- Side wall of a robot's torso. It links pelvis, shoulder and roof, and the robot hangs from it.
- Datum: middle of its foot; y backward, z up. The wall ends at z 436; front and back panels lie at y ±78.
- Foot: three M4 screws, y 0 and ±62, 0.5 mm inward of the middle of the wall's thickness.
- Three cross plates with M3 edge threads at y ±44 and ±70, z 116, 258 and 432.
- Shoulder drive: 100 mm drum through the wall at z 376; its mount has M5 screws at y ±62, z 362 and 390.
- Panels: M3 screws at z 136, 224, 314 and 414; the back panel has one more at z 18.
- Arm lead: 10 mm bush at y 52, z 306. On the left, a hook with M3 screws at y −29 and −15, z 258.
- An M6 lifting eye on top at y 57.
- Load: 150 N m fore and aft; 610 N on the eye.
- Left and right, 60 a year.

The edges need thickness for threads; the middle does not. So the wall is 10 mm 6061 plate with six pockets milled from inside, down to a 1.6 mm skin. Full-thickness bands remain at the cross plates, and a 3 mm rib runs up the middle.

Through the pockets, the two 11 × 10 mm edges and the skin give about 1.48 million mm⁴. 150 N m then causes 8 MPa, so a stronger alloy would gain nothing.

The shoulder opening is 101 mm, which leaves 9.5 mm above it and 27.5 mm on each side. The lifting eye's thread, 13 mm deep, stands in that side metal, clear of the opening.

Arm outlets, eye threads and the back panel's lowest thread are repeated front and back. Turned half round, the same piece becomes the other side, and the hook's threads there stay empty.

The model, in build123d:

```python
"""Torso side."""

import math
from functools import cache
from types import SimpleNamespace
from build123d import *

SHOULDER_Z = 462
LEFT = 1
PITCH = {2: 0.4, 2.5: 0.45, 3: 0.5, 4: 0.7, 5: 0.8, 6: 1, 8: 1.25, 10: 1.5}
TAP_DRILL = {2: 1.6, 2.5: 2.05, 3: 2.5, 4: 3.3, 5: 4.2, 6: 5, 8: 6.8, 10: 8.5}
CLEARANCE = {2: 2.4, 2.5: 2.9, 3: 3.4, 4: 4.5, 5: 5.5, 6: 6.6, 8: 9}
CAP_HEAD = {2: (3.8, 2, 1.5), 2.5: (4.5, 2.5, 2), 3: (5.5, 3, 2.5), 4: (7, 4, 3), 5: (8.5, 5, 4), 6: (10, 6, 5), 8: (13, 8, 6)}  # across, high, key
DRILL_POINT = 0.3  # of the diameter, at 118 degrees
BOARD_THICK = 1.6
BOARD_LIFT = 2.5
SHIELD_THICK = 2
LARGE_BOARD = SimpleNamespace(name="Large", d=80, holes=70, angles=(45, 100, 260, 315), screw=3, room=7.5, socket=(10, 24, 12), plug=(14, 11, 9), socket_at=31, lead=6, amps=60,
                              pins=(-1.8, 2.6, 2.6), phases=(-30, 18.8, 3.8), bridge=(-25, -13, -27, 27))  # pins: x, half the pitch, hole; phases: x, pitch, hole; bridge: where the transistors lie


def drive_size(**sizes):
    """A module's levels along its axis: z = 0 is the housing's mounting face, and the output looks up."""
    m = SimpleNamespace(**sizes)
    m.z_roller = -m.lip - m.roller[2]  # back of the output bearing
    m.z_hub = m.z_roller + m.boss  # flange and carrier meet inside its bore
    m.z_rim = m.z_roller - m.rim  # back of the ring gear's rim
    m.z_stator = m.z_roller - m.stage - 0.5
    m.z_back = m.z_stator - m.stack - 2 * m.turns - 2  # back of the housing
    m.z_web = m.z_back + 1 + m.turns + m.web  # front of the rotor shaft's disc
    m.z_input = m.z_web + 1 + m.ball[2]  # front of the front rotor bearing
    m.z_board = m.z_back - SHIELD_THICK - BOARD_LIFT
    m.z_end = round(m.z_board - BOARD_THICK - m.board.room - 3)
    m.cover_circle = (m.d + m.bore) / 2
    m.cup = math.floor(m.cover_circle - CAP_HEAD[m.cover_screw][0] - 0.5)
    return m


SWIVEL = drive_size(name="Swivel", ratio=20, d=100, bore=89, seat=82, roller=(50, 80, 13), lip=4, seal=(58, 70, 5), spigot=(76, 2), proud=7, stage=12.5, rim=2.5, boss=4,
                    gap=62, hub=53, stack=15, turns=3.5, web=6, ball=(12, 21, 5), sun=(11, 6, 8.5), mount=(90, 4, 8), out=(39, 5, 6), dowel=32, centre=9,
                    hub_screws=(21, 5, 12, (0, 60)), tie=(4, 16, 6), pin=(4, 26, 4, 0), cover_screw=2.5, cover_screws=4, board=LARGE_BOARD, torque=(30, 90))
PELVIS_TOP = 78
TORSO_HALF, TORSO_DEEP, TORSO_TOP = 108, 78, 522  # half width, half depth of the frame, top
SIDE_THICK = 10
PLATE_THICK = 8
INNER_HALF = TORSO_HALF - SIDE_THICK
RAIL_TOP = PELVIS_TOP + PLATE_THICK
SIDE_FOOT_SCREWS = (-62, 0, 62)
LEVELS = {"shelf": 198, "deck": 340, "roof": TORSO_TOP - PLATE_THICK}  # undersides
LEVEL_SCREWS = (-70, -44, 44, 70)
PANEL_SCREWS = {"chest": (222, 310, 400, 500), "back": (104, 222, 310, 400, 500)}
SHOULDER_EARS = [(y, z) for y in (-62, 62) for z in (-14, 14)]
EYE_Y = 57
ARM_OUTLET = (52, 392)  # y, z in the side
CABLE_HOLE = 10
HOOK_AT = (-22, 344)
X, Y, Z = Vector(1, 0, 0), Vector(0, 1, 0), Vector(0, 0, 1)
SIDE = Plane.YZ
FRONT = Plane.XZ
CUT = Mode.SUBTRACT


def facing(origin, z, x=None, side=LEFT):
    """A frame whose z looks out of a face; for the right side it is mirrored in x."""
    x = x if x is not None else (Y if abs(Vector(z).X) > 0.9 else X)
    origin, z, x = (Vector(side * v.X, v.Y, v.Z) for v in map(Vector, (origin, z, x)))
    return Plane(origin, x_dir=x, z_dir=z).location


def rounded(corners, radius=0):
    """A polygon with round corners; a third number is that corner's own radius."""
    with BuildSketch() as sketch:
        with BuildLine():
            Polyline(*[c[:2] for c in corners], close=True)
        make_face()
        for c in corners:
            if r := c[2] if len(c) > 2 else radius:
                fillet(sketch.vertices().sort_by_distance((*c[:2], 0))[0], r)
    return sketch.sketch


def box(u0, u1, v0, v1, radius=0):
    return rounded([(u0, v0), (u1, v0), (u1, v1), (u0, v1)], radius)


def pad(plane, sketch, start, end, mode=Mode.ADD):
    """Extrudes a sketch between two levels of a plane."""
    plane = (Plane(plane) if isinstance(plane, Location) else plane).offset(min(start, end))
    extrude(plane * sketch, abs(end - start), dir=plane.z_dir, mode=mode)


def turned(profile):
    """The solid of a profile (r, z) about z; a third number chamfers that corner."""
    points = []
    for before, (r, z, *size), after in zip(profile[-1:] + profile, profile, profile[1:] + profile[:1]):
        corner = Vector(r, z)
        points += [corner + (Vector(*p[:2]) - corner).normalized() * size[0] for p in (before, after)] if size else [corner]
    with BuildPart() as body:
        with BuildSketch(FRONT):
            with BuildLine():
                Polyline(*points, close=True)
            make_face()
        revolve(axis=Axis.Z)
    return body.part


def cut_at(frame, points, profile):
    tool = turned(profile)
    add([frame * Pos(*p) * tool for p in points], mode=CUT)


def drill(frame, points, d, depth, sink=None, blind=False, lead_in=0):
    """Holes down from a frame: plain, counterbored by sink (across, deep), or with a chamfered mouth."""
    mouth = [(sink[0] / 2, 0), (sink[0] / 2, -sink[1]), (d / 2, -sink[1])] if sink else [(d / 2 + lead_in, 0), (d / 2, -lead_in)][:1 + bool(lead_in)]
    cut_at(frame, points, [(0, 0), *mouth, (d / 2, -depth), (0, -depth - blind * DRILL_POINT * d)])


def tap(frame, points, thread, depth, blind=True):
    """Tapped holes; a blind one is drilled three pitches deeper."""
    core, floor = TAP_DRILL[thread] / 2, -depth - 3 * PITCH[thread]
    rest = [(core, -depth), (core, floor), (0, floor - 2 * core * DRILL_POINT)] if blind else [(0, -depth)]
    cut_at(frame, points, [(0, 0), (thread / 2, 0), (thread / 2, -depth), *rest])


FLIP = Rot(180, 0, 0)
SIDE_SCREW_X = TORSO_HALF - SIDE_THICK / 2


def hook_points():
    return [(HOOK_AT[0] + way * 7, HOOK_AT[1]) for way in (-1, 1)]


@cache
def make_torso_side():
    """One piece for both sides, drawn as the left one, where it stands in the robot: its foot is at z = 86, and x = 0 is the robot's middle."""
    edge = TORSO_DEEP - 11
    bays = [(RAIL_TOP + 14, LEVELS["shelf"] - 1), (LEVELS["shelf"] + PLATE_THICK + 1, LEVELS["deck"] - 1), (LEVELS["deck"] + PLATE_THICK + 1, SHOULDER_Z - 55)]
    outside = facing((TORSO_HALF, 0, 0), X)
    with BuildPart() as plate:
        pad(SIDE, box(-TORSO_DEEP, TORSO_DEEP, RAIL_TOP, TORSO_TOP), INNER_HALF, TORSO_HALF)
        for low, high in bays:
            for way in (-1, 1):
                pad(SIDE, box(*sorted((1.5 * way, edge * way)), low, high, 9), INNER_HALF, TORSO_HALF - 1.6, CUT)
        drill(outside, [(0, SHOULDER_Z)], SWIVEL.d + 1, SIDE_THICK)
        tap(outside, [(y, SHOULDER_Z + z) for y, z in SHOULDER_EARS], 5, SIDE_THICK, blind=False)
        drill(outside, [(y, z + PLATE_THICK / 2) for y in LEVEL_SCREWS for z in LEVELS.values()], CLEARANCE[3], SIDE_THICK, sink=(6.2, 5))
        tap(outside, hook_points(), 3, SIDE_THICK, blind=False)
        drill(outside, [ARM_OUTLET, (-ARM_OUTLET[0], ARM_OUTLET[1])], CABLE_HOLE, SIDE_THICK)
        tap(Pos(0, 0, RAIL_TOP) * FLIP, [(SIDE_SCREW_X - 0.5, y) for y in SIDE_FOOT_SCREWS], 4, 9)
        tap(Pos(0, 0, TORSO_TOP), [(SIDE_SCREW_X, way * EYE_Y) for way in (-1, 1)], 6, 13)
        for way in (-1, 1):
            tap(facing((SIDE_SCREW_X, way * TORSO_DEEP, 0), way * Y, Z), [(z, 0) for z in PANEL_SCREWS["back"]], 3, 8)
    return plate.part


result = make_torso_side()
```
